Wheels throw soil up at the right side of our field robot's body. Please design the guard that stops it. Lengths run from midway between the axles, rearward positive; heights from the underside of the tray's floor; widths outward from the tray's wall.

A 16 mm side tube runs along the wall from −251 to 250, its axis 10.5 up. M4 bolts at −230, −90, 90, 212 and 238 hold it there, and it may stand up to 2 mm off the wall.

Both tyres' crowns lie 10 mm below the datum. The rear one spans 84 to 246 and keeps its height. The front one spans −246 to −84 and can rise 10 mm or more as its axle rocks. Between −54 and 54 a sensor hood under the tray reaches 27 mm out, and its top needs cover.

Loads are clods and the odd hand. One a year.

The side tube is already bolted to the wall, so the guard is an angle caught behind it, with no fixings of its own. It is 1.5 mm 5052-H32, laser-cut and folded once. Five 4.5 mm holes in the upright take the tube's bolts.

The shelf passes under the tube. At 18 mm wide it just covers it. From −54 to 236 it is 30 mm wide, to roof the sensor hood and the inner part of the rear tyre.

It can't run the full length. The front tyre has 10 mm of room and may rise by all of it, so the shelf starts at −100, where the tyre has already curved well down. Ahead of that only the upright continues, with its lower edge 5 mm up, so the tube still seats on the same thickness at its foremost bolt. Hands meet these edges, so they are broken by 0.3 mm with a hand deburring tool before the fold; the program draws them square.

The part in CadQuery (millimetres):

```python
"""Right mudguard."""

import math
import cadquery as cq

THIN = 1.5
CLEAR_M4 = 4.5
FLOOR_Z = 172
SIDE_TUBE_Z, SIDE_TUBE_Y, SIDE_BOLT_Y, CHEEK_BOLT_Y = 182.5, (-251, 250), (-230, -90, 90), (212, 238)
SIDE_HOOD_HALF = 54

front, rear, start, narrow, wide, high = *SIDE_TUBE_Y, -100, 18, 30, 15
bend = 2 * THIN  # outer radius of the bend

outline = [(-bend, start), (-narrow, start), (-narrow, -SIDE_HOOD_HALF - 12), (-wide, -SIDE_HOOD_HALF), (-wide, rear - 14), (-narrow, rear), (-bend, rear)]
plate = cq.Workplane("XY").polyline(outline).close().extrude(THIN)

# The sheet folds up with its own thickness as inner radius
diagonal = math.sqrt(0.5)
fold = (
    cq.Workplane("XZ", origin=(0, rear, 0))
    .moveTo(-bend, 0)
    .threePointArc((-bend + bend * diagonal, bend - bend * diagonal), (0, bend))
    .lineTo(-THIN, bend)
    .threePointArc((-bend + THIN * diagonal, bend - THIN * diagonal), (-bend, THIN))
    .close()
    .extrude(rear - start)
)

edge = [(front, 2), (start - 2, 2), (start, 0), (rear, 0), (rear, high), (front, high)]
leg = (
    cq.Workplane("YZ")
    .polyline([(y, bend + z) for y, z in edge])
    .close()
    .extrude(-THIN)
)
holes = (
    cq.Workplane("YZ")
    .pushPoints([(y, SIDE_TUBE_Z - FLOOR_Z) for y in SIDE_BOLT_Y + CHEEK_BOLT_Y])
    .circle(CLEAR_M4 / 2)
    .extrude(-THIN)
)

result = plate.union(fold).union(leg).cut(holes)
```
